Needed: a lid for the top of a pivot housing through which a lifter's vacuum passes.

- Housing: 140 mm outside diameter, 90 mm bore, flat rim.
- Four M4 threads in the rim on a 58 mm radius, at 45 degrees to the boom.
- A 1 mm rubber gasket lies between.
- Inside there are up to 600 mbar of vacuum, with no pressure from within.
- This is the highest point of the machine, and passes under doorways; nothing may stand up from it.
- It comes off when the bearing nut has to be reset.
- Dry halls, in view of the people who work there.
- One per machine, 60 machines a year.

The vacuum does most of the holding: 0.06 N/mm² over the 90 mm bore presses the lid down with 380 N. The screws only have to squeeze the gasket when the pump is off, so four M4 are enough.

A flat disc of 4 mm S235 is stiff enough. Taken as freely supported round the bore, it sees 1.24 x 0.06 x 45² / 4² = 9 MPa. What settles the thickness is the top, which has to stay smooth. The screws are countersunk, their heads need a cone 2.2 mm deep, and 4 mm leaves sound metal beneath it.

The disc has the housing's own 140 mm diameter, so no edge overhangs. It is laser-cut, countersunk in a jig, tumbled to break the edges and powder-coated.

CAD program (build123d, mm):

```python
"""Shoulder cap."""

import math
from build123d import *

UP = (Align.CENTER, Align.CENTER, Align.MIN)
CLEAR = {3: 3.4, 4: 4.5, 5: 5.5, 6: 6.6, 8: 9, 10: 11, 16: 18}  # ISO 273, medium; only M16 is wider, 18 for 17.5
SUNK = 2.24  # head of an ISO 10642 screw, in diameters


def polar(radius, angle):
    return radius * math.cos(math.radians(angle)), radius * math.sin(math.radians(angle))


CAP_T = 4
CAP_M = 4
SHOULDER_D = 140
SHOULDER_SCREWS = 58


def cap_screws(radius):
    return [polar(radius, 45 + 90 * k) for k in range(4)]


d = SHOULDER_D
screws = SHOULDER_SCREWS

with BuildPart() as disc:
    Cylinder(d / 2, CAP_T, align=UP)
    with Locations(*[(x, y, CAP_T) for x, y in cap_screws(screws)]):
        CounterSinkHole(CLEAR[CAP_M] / 2, SUNK * CAP_M / 2, counter_sink_angle=90)

result = disc.part
```
